- Upright that carries two hanging drums above a tilting joint.
- Datum: its top end, where a cap with a knurled spigot, 19.7 mm across and 18 mm long, is pressed in.
- At the bottom it goes over the joint's 19.4 mm stem, 42 mm long, down to a shoulder. A 4 mm cross pin passes through the stem 30 mm above that shoulder.
- The drums' lower edge is 126 mm below the datum. The joint's wing nut tops out 19 mm below the shoulder, and a hand needs 120 mm between the two.
- The nearest drum bracket passes 19.5 mm from the axis.
- Bending: 63 Nm sideways, when someone leans on one drum.
- Visible, and handled with sweaty hands; 3,000 a year.

Hand room sets the length: 126 + 120 − 19 = 227 mm is the least, and I take 240 mm, which leaves 133 mm for the hand.

A stock tube of 22 × 1.2 mm has a 19.6 mm bore. That slides over the stem with room for retaining compound and grips the cap's knurl. Its outside stays 8.5 mm clear of the bracket.

The section modulus is 387 mm³, so 63 Nm gives 164 MPa. The pin holes lie on the sides that are stretched most; even if that section took the whole moment it would see about 217 MPa. S355 covers both, where a plain S235 tube would leave almost nothing at the holes.

The work is sawing, one 4 mm cross hole 30 mm from the lower end, and chrome.

The part in FreeCAD (millimetres):

```python
"""Post. Its lower end is at z = 0; the brief's datum, the top end, is at z = POST_L."""

import FreeCAD as App
import Part
from FreeCAD import Vector

POST_D, POST_L, TUBE_WALL = 22, 240, 1.2
UPPER_END = 35
UPPER_PIN = 65
PIN_D = 4

pin_z = UPPER_PIN - UPPER_END

outer = Part.makeCylinder(POST_D / 2, POST_L)
bore = Part.makeCylinder(POST_D / 2 - TUBE_WALL, POST_L)
pin_hole = Part.makeCylinder(
    PIN_D / 2, 2 * POST_D, Vector(-POST_D, 0, pin_z), Vector(1, 0, 0)
)

result = outer.cut(bore).cut(pin_hole)
Part.show(result)
```
